Needed: one holder a year for the idler pulley of an engraver's belt drive, through which the belt is also tensioned. Sizes count from the pulley's centre, in mm.

- Pulley: 13 wide, 13 across its flanges, bore 3 with its own ball bearings, and a 0.5 washer on each side.
- The belt leaves to the left.
- To the right, 19.1 away, stands the face of a fixed end plate. It has two plain holes for M4 screws, 8 above and 8 below the centre, and an M4 thread between them for a lock screw.
- The holder must be able to move 3 toward that plate.
- Carriage bushes pass 15 above and 15 below the centre. The carriage plate passes 21.5 behind it.
- Belt pull on the pulley: 28 N as set, 118 N when the motor stalls.

The pulley's bolt should be held at both ends. With 118 N in the middle of a 14 mm gap it bends with 118 × 14 / 4 = 413 N mm; held at one end only, it would be 826 N mm, and the pulley would tilt.

So the part is a fork, sawn from 24 mm square 6061-T6 bar and milled from its end. The bar passes between the bushes with 3 mm to spare above and below. The fork's gap is 14 mm, for pulley and washers, and leaves 5 mm cheeks. One cheek has a 3.1 mm hole, the other an M3 thread, so the bolt needs no nut.

The solid end is 7 mm thick and has two M4 threads, 16 mm apart, for the screws that draw it. It stands 3.6 mm from the end plate, which gives the travel for tensioning. The lock screw pushes on the plain face between the threads.

CAD program (CadQuery, mm):

```python
"""Idler yoke. Holds the idler's bolt at both ends. Two screws draw it toward the end plate until each run of the belt carries 14 N (the upper one, plucked, sounds 50 Hz);
a third between them locks it."""

import cadquery as cq

SIDES = (-1, 1)
IDLER_W = 13
IDLER_WASHER = 0.5
YOKE_BAR, YOKE_X, YOKE_GAP, YOKE_DEEP, YOKE_PITCH = 24, (-7, 15.5), IDLER_W + 2 * IDLER_WASHER, 15.5, 16

YOKE_ROOT, YOKE_CHEEK = YOKE_X[0] + YOKE_DEEP, (YOKE_BAR - YOKE_GAP) / 2
YOKE_BOLT_HOLE = 3.1
YOKE_BOLT_THREAD = 3
YOKE_DRAW_HOLES = 4

yoke = (
    cq.Workplane("YZ", origin=(YOKE_X[0], 0, 0))
    .rect(YOKE_BAR, YOKE_BAR)
    .extrude(YOKE_X[1] - YOKE_X[0])
    .copyWorkplane(cq.Workplane("YZ", origin=(YOKE_X[0], 0, 0)))
    .rect(YOKE_GAP, YOKE_BAR)
    .cutBlind(YOKE_DEEP)
    .copyWorkplane(cq.Workplane("XZ", origin=(0, -YOKE_BAR / 2, 0)))
    .circle(YOKE_BOLT_HOLE / 2)
    .cutBlind(-YOKE_CHEEK)
    .copyWorkplane(cq.Workplane("XZ", origin=(0, YOKE_BAR / 2, 0)))
    .circle(YOKE_BOLT_THREAD / 2)
    .cutBlind(YOKE_CHEEK)
    .copyWorkplane(cq.Workplane("YZ", origin=(YOKE_ROOT, 0, 0)))
    .pushPoints([(0, s * YOKE_PITCH / 2) for s in SIDES])
    .circle(YOKE_DRAW_HOLES / 2)
    .cutBlind(YOKE_X[1] - YOKE_ROOT)
)

result = yoke
```
